- The bladed rotor of a magnetically levitated turbomolecular pump: 1,900 L/s of nitrogen, 30,000 rpm, anticlockwise seen from the inlet.
- Datum: the steel shaft's upper end face; heights upward. The face is 59.7 mm across, with a central bore of 28 mm, 8 mm deep, and eight M6 threads on 42 mm.
- Six fixed blade rows: −55.5 to −49.5, −39.5 to −33.5, −23.5 to −17.5 and −7.5 to −1.5 mm (bore 163 mm); 11.5 to 20 mm (bore 125 mm); 36 to 44.5 mm (bore 120 mm). They can be fitted from the side.
- Rings round the tips: bore 262 mm.
- Bearing column inside: 130 mm across up to −18.5 mm, tapering to 90 mm at −2.5 mm.
- It carries a fibre sleeve, 213 mm outside, top end at −64 mm. The stator round that joint has a bore of 218.2 mm at −76 mm, widening to 220.2 mm at −60 mm.
- Touchdown play: 0.15 mm radially, 0.2 mm axially.
- Vacuum, mildly corrosive gas, up to 120 °C; heat leaves mostly by radiation.
- 400 a year.

At 260 mm across, the tips run at 0.130 × 3,142 = 408 m/s, close to the speed of nitrogen molecules.

- **One piece:** separate discs would each need a fit that holds at this speed. The rotor is 7075-T6, turned to a stack of discs and milled on five axes. Peak stress is estimated at 296 MPa, to be tested. Long heat softens 7075-T6: after 10,000 hours its yield is about 450 MPa at 100 °C but 190 MPa at 150 °C, so roughly 340 MPa at 120 °C. That is only 1.15 times the peak, so the test must run at 120 °C and last long enough to show creep.
- **Blades:** the top row has 24, at 54° at the root, to catch gas. The lowest two have 36 each at 22°, to hold compression. All thin towards the tip, which lightens the pull on the root. Axial gaps are 1.5 to 2 mm, well over the touchdown play.
- **Bell:** 133 mm inside, so it clears the column by 1.5 mm. A 20 mm radius eases the corner under the hub.
- **Hub:** a 28.04 mm pilot is pressed into the shaft. Aluminium grows more than steel, so heat and speed tighten it. Eight screws hold the 32 mm thick hub.
- **Skirt:** it holds the sleeve from outside, so speed presses the sleeve home.
- **Finish:** nickel against the gas, black below the first row to radiate heat.

The part in CadQuery (millimetres):

```python
"""Rotor. The constants give heights over the pump's floor, with the shaft's end face at HUB_Z.
The part's own z = 0 is the skirt's lower end, 74 mm below that face."""

from math import cos, dist, radians, sin, tan
import cadquery as cq

EDGE = 0.5  # chamfer on turned edges
SLIP = 0.025  # half the radial play of the sleeve's bonded seat
CLEAR = {3: 3.4, 4: 4.5, 6: 6.6, 10: 10.5}  # clearance holes


def polar(r, angle):
    return r * cos(radians(angle)), r * sin(radians(angle))


def circle_of(r, count, start=0):
    return [polar(r, start + 360 * k / count) for k in range(count)]


TIP_R, BLADE_T = 130, (1.8, 1)
ROTOR_ROWS = [(274, 7, 86, 36, 22, 18), (290, 7, 86, 36, 22, 18), (306, 7, 86, 40, 26, 22),
              (322, 9.5, 86, 40, 32, 26), (344, 12, 69, 32, 46, 36), (368.5, 14.5, 59, 24, 54, 36)]
GROOVE_R = [80, 80, 80, 80, 61, 58.5]  # the hub under each row; the top groove ends where the grooving tool does
ROTOR_Z, DISC_Z, DISC_T, DISC_TAPER, DISC_R, SKIRT_R = 248, 258, 7, 3, 109, 108
BELL_R, BELL_Z, CROWN_R, CROWN_BLEND, HUB_Z, RECESS_R, RECESS_Z = 66.5, 305.5, 46, 20, 322, 28, 354
ROTOR_TOP_Z = sum(ROTOR_ROWS[-1][:2])
HUB_SCREWS = circle_of(21, 8, 22.5)
PILOT_R = 14
PILOT_H = 6
PILOT_FIT = 0.02
HUB_BORE_R = 6
SLEEVE_R = 106.5
VANE_EDGE = 0.3


def lowered(z, *points):
    return [(p[0], p[1] - z, *p[2:]) for p in points]


def rotor_section():
    """The hub."""
    rows, floor, pilot_z = [], DISC_Z + DISC_T, HUB_Z - PILOT_H
    crown = [(PILOT_R + PILOT_FIT, pilot_z), (PILOT_R + PILOT_FIT, HUB_Z), (CROWN_R, HUB_Z)]
    for (z, height, root, *_), groove in zip(ROTOR_ROWS, GROOVE_R):
        rows += [(groove, floor), (groove, z), (root, z, 0), (root, z + height, 0)]
        floor = z + height
    return lowered(ROTOR_Z, (SLEEVE_R + 2 * SLIP, ROTOR_Z, 0.3), (SKIRT_R, ROTOR_Z), (DISC_R, DISC_Z), (DISC_R, DISC_Z + DISC_T - DISC_TAPER),
                   *rows, (RECESS_R, ROTOR_TOP_Z), (RECESS_R, RECESS_Z), (HUB_BORE_R, RECESS_Z, 0), (HUB_BORE_R, pilot_z, 0),
                   *crown, (BELL_R, BELL_Z), (BELL_R, DISC_Z), (SLEEVE_R + 2 * SLIP, DISC_Z, EDGE))


def chamfered(section):
    """The section's points, with its square outer corners broken."""
    points = []
    for a, b, c in zip(section[-1:] + section[:-1], section, section[1:] + section[:1]):
        back, on = [[(p[k] - b[k]) / dist(p[:2], b[:2]) for k in (0, 1)] for p in (a, c)]
        square = b[0] > 0 and on[0] * back[1] - on[1] * back[0] > 0.999
        size = b[2] if len(b) > 2 else EDGE * square
        points += [(b[0] + size * way[0], b[1] + size * way[1]) for way in (back, on)] if size else [b[:2]]
    return points


def turned(section):
    return cq.Workplane("XZ").polyline(chamfered(section)).close().revolve(360, (0, 0, 0), (0, 1, 0))


def blade_section(height, angle, thick):
    """A leaning strip, with both edges blunted."""
    lean, half = height / 2 / tan(radians(angle)), thick / 2 / sin(radians(angle))
    tip = lean + half - VANE_EDGE / tan(radians(angle))
    return [(-tip, 0), (half - lean, 0), (tip, height - VANE_EDGE), (tip, height), (lean - half, height), (-tip, VANE_EDGE)]


def rotor_blade(height, root, angles):
    """Twisted and tapered; its upper edge leads."""
    inner, outer = [blade_section(height, angle, thick) for angle, thick in zip(angles, BLADE_T)]
    return (
        cq.Workplane("YZ", origin=(root - 2, 0, 0))
        .polyline(inner).close()
        .workplane(offset=TIP_R + 1 - (root - 2))
        .polyline(outer).close()
        .loft(ruled=True)
        .intersect(cq.Workplane("XY").circle(TIP_R).extrude(2 * height, both=True))
    )


rotor = (
    turned(rotor_section())
    .edges().filter(lambda e: e.geomType() == "CIRCLE" and abs(e.radius() - CROWN_R) < EDGE)
    .fillet(CROWN_BLEND)
    .cut(cq.Workplane("XY").pushPoints(HUB_SCREWS).circle(CLEAR[6] / 2).extrude(ROTOR_TOP_Z - ROTOR_Z))
)
for z, height, root, count, *angles in ROTOR_ROWS:
    blade = rotor_blade(height, root, angles).translate((0, 0, z - ROTOR_Z)).val()
    rotor = rotor.union(
        cq.Workplane("XY").polarArray(0, 0, 360, count).eachpoint(lambda loc: blade.moved(loc))
    )

result = rotor
```
